- Carries one motor of a quadcopter. The same part must fit all four corners; 8,000 a year.
- Datum: frame centre, u along the arm, v across it towards the frame's long axis. The arm stands 38.2° off the frame's cross axis.
- Motor at u = 107.5: four M3 screws on a 16 mm circle, at 45° to the arm; its shaft end needs a 7.5 mm hole.
- A skid sits under the motor pad. Its 3.2 mm peg, 1.5 mm high, enters the arm at (117.7, 0). Until a motor is fitted, two 3.5 mm thread-forming screws hold the skid in two of the motor holes.
- Root: clamped between two plates that reach u = 41.2, by M3 screws at (37.2, 0) and (18.5, 9.0).
- A key in the middle has upright faces 4 mm from the frame's long and cross axes; the root seats against both.
- Board screws stay in place at (21.4, 2.6), M3, and (14.0, 1.7), M2. The arm must still pull straight outwards past them.
- A 7.6 mm sleeve stands at (31.4, 18.9).
- Loads at the motor: 15 N upwards, 30 N sideways. Cost matters.

One part for four corners has to work either way up, so the arm is flat, with the same 0.4 mm chamfer on both faces. It is routed from phenolic laminate, cheaper than carbon, with the stronger direction lengthways.

The thickness is 5 mm. At the outer clamp hole, 15 N × 70.3 mm on 8 × 5²/6 = 33 mm³ gives 32 MPa, about a third of what the laminate takes. From 11.2 mm at the clamp the shank narrows to 7.9 mm at the neck, as the bending moment falls.

The root is a fork. Its slot, 3.8 mm wide and open towards the centre, straddles both board screws, so the arm slides out while they stay. The ends of the two tines are cut parallel to the frame's axes and seat against the key with 0.05 mm of play. One tine flares sideways to take the inner clamp screw.

The pad is about 17 mm wide. Its motor holes are 3.1 mm, clear for M3, yet small enough for the skid's 3.5 mm screws to form a shallow thread. The three-cornered window takes the skid's peg, with 0.1 mm of play at each side.

The part in CadQuery (millimetres):

```python
"""Arm."""

import math
import cadquery as cq

MOTOR_RADIUS, ARM_ANGLE = 107.5, 38.2
ARM_T = 5
EDGE = 0.4
M3_CLEAR = 3.2


def on_arm(along, across):
    """A place on the rear right arm, in the frame's x and y."""
    c, s = math.cos(math.radians(ARM_ANGLE)), math.sin(math.radians(ARM_ANGLE))
    return along * c - across * s, along * s + across * c


def in_arm(x, y):
    """The same place along and across the arm."""
    c, s = math.cos(math.radians(ARM_ANGLE)), math.sin(math.radians(ARM_ANGLE))
    return x * c + y * s, y * c - x * s


def flip_y(corners):
    return [(x, -y, *rest) for x, y, *rest in corners]


LOBE_END = 41.2
LOBE_HALF = 5.6
CLAMP_END = 29.8
OUTER_SCREW = on_arm(37.2, 0)
INNER_SCREW = (9, 18.5)
FLARE = (*on_arm(34.9, LOBE_HALF), 7)
KEY_HALF = 4
KEY_PLAY = 0.05
MOTOR_PCD, MOTOR_HOLE, SHAFT_HOLE = 16, 3.1, 7.5  # 16 x 16 motor pattern, clear for M3
PAD_SIDE = [(100.6, 8.9, 4), (MOTOR_RADIUS, 7.7, 12), (114.8, 8.9, 4)]
PAD_TIP = (129.6, 0, 3.8)
ARM_SIDE = [(57, 4.2, 60), (92.3, 3.9, 14), *PAD_SIDE]
ROOT_EDGE = KEY_HALF + KEY_PLAY
ARM_ROOT = [(17.3, CLAMP_END, 2), (ROOT_EDGE, 22, 3)]
FORK_LOW, FORK_HIGH, FORK_END = 0.5, 4.3, 23.4
ARM_COS, ARM_SIN = math.cos(math.radians(ARM_ANGLE)), math.sin(math.radians(ARM_ANGLE))
ARM_FORK = [
    ((ROOT_EDGE + FORK_HIGH * ARM_SIN) / ARM_COS, FORK_HIGH, 1), (FORK_END, FORK_HIGH, 1.6), (FORK_END, FORK_LOW, 1.6),
    ((ROOT_EDGE - FORK_LOW * ARM_COS) / ARM_SIN, FORK_LOW, 0.8), ((ROOT_EDGE + LOBE_HALF * ARM_COS) / ARM_SIN, -LOBE_HALF, 3)]
ARM_OUTLINE = [
    (LOBE_END - 3, -LOBE_HALF, 20), *flip_y(ARM_SIDE), PAD_TIP, *reversed(ARM_SIDE), (LOBE_END - 1, LOBE_HALF, 0),
    *[(*in_arm(x, y), r) for x, y, r in [FLARE, *ARM_ROOT]], *ARM_FORK]
PAD_WINDOW = [(116, -2.9, 0.8), (121.2, 0, 0.8), (116, 2.9, 0.8)]
MOTOR_HOLES = [(MOTOR_RADIUS + MOTOR_PCD / 2 * math.cos(math.radians(a)), MOTOR_PCD / 2 * math.sin(math.radians(a))) for a in (45, 135, 225, 315)]


def outline(corners):
    """A closed wire through corners (x, y, radius)."""
    points, bends = [cq.Vector(x, y) for x, y, _ in corners], []
    for k, here in enumerate(points):
        radius = corners[k][2]
        back, on = (points[k - 1] - here).normalized(), (points[(k + 1) % len(points)] - here).normalized()
        half = math.acos(back.dot(on)) / 2
        run, rise = radius / math.tan(half), radius / math.sin(half) - radius
        bends.append((here + back * run, here + (back + on).normalized() * rise, here + on * run) if radius else (here,))
    start = bends[-1][-1]
    wire = cq.Workplane("XY").moveTo(start.x, start.y)
    for bend in bends:
        wire = wire.lineTo(bend[0].x, bend[0].y)
        if len(bend) == 3:
            wire = wire.threePointArc(bend[1], bend[2])
    return wire.close()


arm = outline(ARM_OUTLINE).extrude(ARM_T)
arm = arm.faces("|Z").edges().chamfer(EDGE)
arm = arm.cut(outline(PAD_WINDOW).extrude(ARM_T))

result = (
    arm
    .pushPoints([(MOTOR_RADIUS, 0)]).circle(SHAFT_HOLE / 2).cutBlind(ARM_T)
    .pushPoints(MOTOR_HOLES).circle(MOTOR_HOLE / 2).cutBlind(ARM_T)
    .pushPoints([in_arm(*OUTER_SCREW), in_arm(*INNER_SCREW)]).circle(M3_CLEAR / 2).cutBlind(ARM_T)
)
```
